- Throws a release lever through 90 degrees when a fuse link melts, after years of waiting outdoors.
- Datum: the lever's pivot axis. The spring sits round a bush, 10.5 mm in diameter and 18 mm long, between cheeks 19 mm apart.
- It pushes against a fixed roof 8.5 mm above the axis and the lever's floor, which is 8.5 mm below when armed.
- Armed torque: 0.7 N·m or more, to throw a stiff copper tail; 0.94 N·m at most, because the fuse link holds it all that time.
- It must still push at the end of the stroke.
- One for each cutout, 2,400 a year.

Roof and floor leave a radius of 8.5 mm, and the bush takes 5.25 mm of it. A torsion coil of 2 mm stainless spring wire fits: 16 mm outside and 12 mm inside when armed. Arming winds it tighter, and it still clears the bush by 0.75 mm all round.

About 7.5 turns make a body some 17 mm long, within the 19 mm between the cheeks. The rate is 190,000 x 2⁴ / (64 x 14 x 7.5), about 450 N·mm per radian. Wound 110 degrees from free, it gives about 0.87 N·m, inside the allowed range. After the lever's 90 degrees, 20 are left, so it still pushes.

The armed wire sees about 1,100 MPa in bending, which is why it has to be hard spring wire. Both ends are straight 10 mm legs, one for the roof and one for the floor, so no hooks or holes are needed.

The part in build123d (millimetres):

```python
"""Flipper spring, drawn armed: the pivot axis is Z, the roof lies toward +X and the lever's floor toward -X.

It is coiled with its legs 110 degrees further open than drawn.
"""

from math import acos, atan2, degrees, hypot
from build123d import *

ROOF_Z = 8.5
FLIPPER_T = 1.5
FLIPPER_Z = -10
COIL_WIRE, COIL_R, COIL_PITCH, COIL_TURNS, COIL_LEG = 2, 7, 2.05, 7.5, 10


def ray(length, angle):
    return Vector(length, 0).rotate(Axis.Z, angle)


def leg_spread(seat):
    """How far a leg of the torsion spring opens until its tip bears on a face `seat` from the axis."""
    outer = COIL_R + COIL_WIRE / 2
    return degrees(atan2(COIL_LEG, outer) - acos(seat / hypot(COIL_LEG, outer)))


COIL_WRAP = 360 * COIL_TURNS - leg_spread(ROOF_Z) - leg_spread(-FLIPPER_Z - FLIPPER_T)
COIL_H = COIL_PITCH * COIL_WRAP / 360

with BuildPart() as spring:
    with BuildLine() as wire:
        coil = Helix(COIL_PITCH, COIL_H, COIL_R, center=(0, 0, -COIL_H / 2))
        leg = Line(coil @ 0 - ray(COIL_LEG, 90), coil @ 0)
        Line(coil @ 1, coil @ 1 + ray(COIL_LEG, 90 + COIL_WRAP))
    with BuildSketch(Plane(leg @ 0, z_dir=leg % 0)):
        Circle(COIL_WIRE / 2)
    sweep(path=wire.wire())

result = spring.part
```
